Eight sprung channels of a pipette stand on this part, which closes their block from below and comes off with hand tools so that they can be changed. The channels are 9 mm apart in one row, each with a stem going down through the part, 4.0 mm thick under the cup and 0.03 mm thinner for each millimetre below, and a 5.9 mm cup standing on it, pressed down by 3.3 N, or 63 N when a thumb forces a stuck tip off with 60 N, and free to lift 2.2 mm; the block above is 78.4 mm long and open below, with a room 76 × 6.6 mm inside its walls and four bosses in it for 1.7 mm tapping screws with 3.2 mm heads. Two 2 mm ejector rods pass 36 mm either side of the middle, a 2 mm shaft end comes down in the middle, and a 76.4 × 11 mm stripper rim, 8.4 mm wide inside, waits 2.1 mm below the cups' seats and lands here when tips are loaded with up to 60 N; it is wiped with 70% ethanol, never autoclaved; 6,000 a year.

The cups' seats set where all eight tips stand, so they lie on one flat face of one stiff plate. It is moulded in PBT-GF30, which holds its size well, with all holes formed by pins in the same core.

Only 2.1 mm is free above the stripper's rim, so the plate is 2 mm thick. Four screws hold it, midway between channels at 9 and 27 mm from the centre and set 2.4 mm off the row by turns. No channel is then more than 4.5 mm along the row from a screw. A stuck tip bends the plate by 63 × 4.5 = 280 N mm at worst, and across a stem hole that makes 280 / (6.9 × 2² / 6) = 61 MPa, about half of what PBT-GF30 stands.

At 11 mm wide, the plate covers the stripper's rim. Along the sides the loading push goes through it into the block's walls.

The stem holes are 4.1 mm, which guides the channels with 0.05 mm a side at their seats and 0.08 mm when they have lifted 2.2 mm. Two pads 0.8 mm high fit inside the block with 0.05 mm a side and centre the plate.

CAD program (CadQuery, mm):

```python
"""Cone plate. The cups stand square on it; its pads centre it in the block"""

import cadquery as cq

DRAFT = 0.6
PITCH, CHANNELS = 9, 8
ROW = [PITCH * (i - (CHANNELS - 1) / 2) for i in range(CHANNELS)]
STEM_D = 4
PLATE_T = 2
PLATE_W = 11
PLATE_SCREWS = [(PITCH * k, z) for k, z in ((-3, 2.4), (-1, -2.4), (1, 2.4), (3, -2.4))]
BLOCK_L = 78.4
BLOCK_ROOM = 6.6
BLOCK_WALL = 1.2
SHAFT_SEAT_D = 2
ROD_D = 2
ROD_X = 36


def rib(x, y, z0, z1, draft=DRAFT):
    """A block that narrows by the draft from z0 toward z1."""
    return (
        cq.Workplane("XY")
        .workplane(offset=z0)
        .center(sum(x) / 2, sum(y) / 2)
        .rect(abs(x[1] - x[0]), abs(y[1] - y[0]))
        .extrude(z1 - z0, taper=draft)
    )


half = BLOCK_L / 2
outline = cq.Sketch().rect(BLOCK_L, PLATE_W).vertices().fillet(1)
part = cq.Workplane("XY").workplane(offset=PLATE_T).placeSketch(outline).extrude(-PLATE_T, taper=DRAFT)
for s in (-1, 1):
    part = part.union(rib((s * ROD_X, s * (half - BLOCK_WALL - 0.05)), (0.05 - BLOCK_ROOM / 2, BLOCK_ROOM / 2 - 0.05), PLATE_T, PLATE_T + 0.8))
for d, places in ((STEM_D + 0.1, [(x, 0) for x in ROW]), (ROD_D + 0.3, [(-ROD_X, 0), (ROD_X, 0)]), (2, [(x, -z) for x, z in PLATE_SCREWS]), (SHAFT_SEAT_D + 0.1, [(0, 0)])):
    part = part.cut(cq.Workplane("XY").pushPoints(places).circle(d / 2).extrude(2 * PLATE_T))

result = part
```
